A server drive's circuit board plugs into the backplane by its own edge. This job is the bare blank: outline, holes and edges. The circuit is laid out separately. Datum: centre of the lower face, x to the connector, mm.
- Backplane socket: tongue 18.5 wide, 1.57 ±0.13 thick, centred on y 4.46, tip at x 59.9. It must spread the socket's spring contacts without scraping them. Mating force 31 N.
- Room in the case: 101.7 long, 31.2 wide; the tongue leaves through an opening at +x.
- Two fixed pins in the case, 1.89 across at the board's lower face, at x ±48.3, y −6.5, must hold the tongue within 0.1.
- Six M1.6 clamping screws at x −47, −3 and 47, y ±12.6; they must not fight the pins.
- Needed: 200,000 a year.

The socket fixes the thickness, so the blank is 1.57 mm glass epoxy (FR4), drilled and routed. The body is 101 × 30.5 mm, which leaves about 0.35 mm to the case all round.

The pin nearer the tongue gets a round 2.0 mm hole with 0.06 mm of play. The other gets a slot, 2.4 mm along x and 2.0 mm across. It stops the board from turning but leaves 0.25 mm each way for error in the pins' spacing; two round holes could bind. The round hole can carry the mating force alone: 31 N / (1.89 × 1.57 mm) = 10 MPa. Screw holes are 1.9 mm, loose enough to leave location to the pins.

Both faces of the tongue are bevelled at 20° over the last 1.1 mm. This thins the tip to 0.77 mm, so it enters between the contacts and wedges them apart. Outline corners have a 0.5 mm radius, inside ones too, which a 1 mm router can cut.

CAD program (CadQuery, mm):

```python
"""Board."""

from math import radians, tan
import cadquery as cq

CASE_L = 104.8
CASE_W = 33.75
BOARD_T = 1.57
BOARD_L, BOARD_W, BOARD_R, BOARD_HOLE_D = 101, 30.5, 0.5, 1.9
TONGUE_W, TONGUE_Y, TONGUE_TIP = 18.5, CASE_W / 2 - 12.415, CASE_L / 2 + 7.5
BEVEL_L, BEVEL_ANGLE = 1.1, 20
PINS = [(x, -6.5) for x in (48.3, -48.3)]
PIN_HOLE_D = 2
PIN_SLOT_L = 2.4
SCREW_X, BOSS_Y = (-47, -3, 47), 12.6
SCREWS = [(x, y) for x in SCREW_X for y in (-BOSS_Y, BOSS_Y)]


tongue = (
    cq.Workplane("XY")
    .center(TONGUE_TIP / 2, TONGUE_Y)
    .rect(TONGUE_TIP, TONGUE_W)
    .extrude(BOARD_T)
)
board = (
    cq.Workplane("XY")
    .rect(BOARD_L, BOARD_W)
    .extrude(BOARD_T)
    .union(tongue)
    .edges("|Z")
    .fillet(BOARD_R)
)

screw_holes = cq.Workplane("XY").pushPoints(SCREWS).circle(BOARD_HOLE_D / 2).extrude(BOARD_T)
pin_hole = cq.Workplane("XY").pushPoints([PINS[0]]).circle(PIN_HOLE_D / 2).extrude(BOARD_T)
pin_slot = cq.Workplane("XY").pushPoints([PINS[1]]).slot2D(PIN_SLOT_L, PIN_HOLE_D).extrude(BOARD_T)
board = board.cut(screw_holes).cut(pin_hole).cut(pin_slot)

# Lead-in on both faces of the tongue
for z, side in ((0, -1), (BOARD_T, 1)):
    # The wedge runs past the tip by BEVEL_L
    drop = 2 * BEVEL_L * tan(radians(BEVEL_ANGLE))
    bevel = (
        cq.Workplane("XZ")
        .polyline([
            (TONGUE_TIP - BEVEL_L, z),
            (TONGUE_TIP + BEVEL_L, z),
            (TONGUE_TIP + BEVEL_L, z - side * drop),
        ])
        .close()
        .extrude(BOARD_W, both=True)
    )
    board = board.cut(bevel)

result = board
```
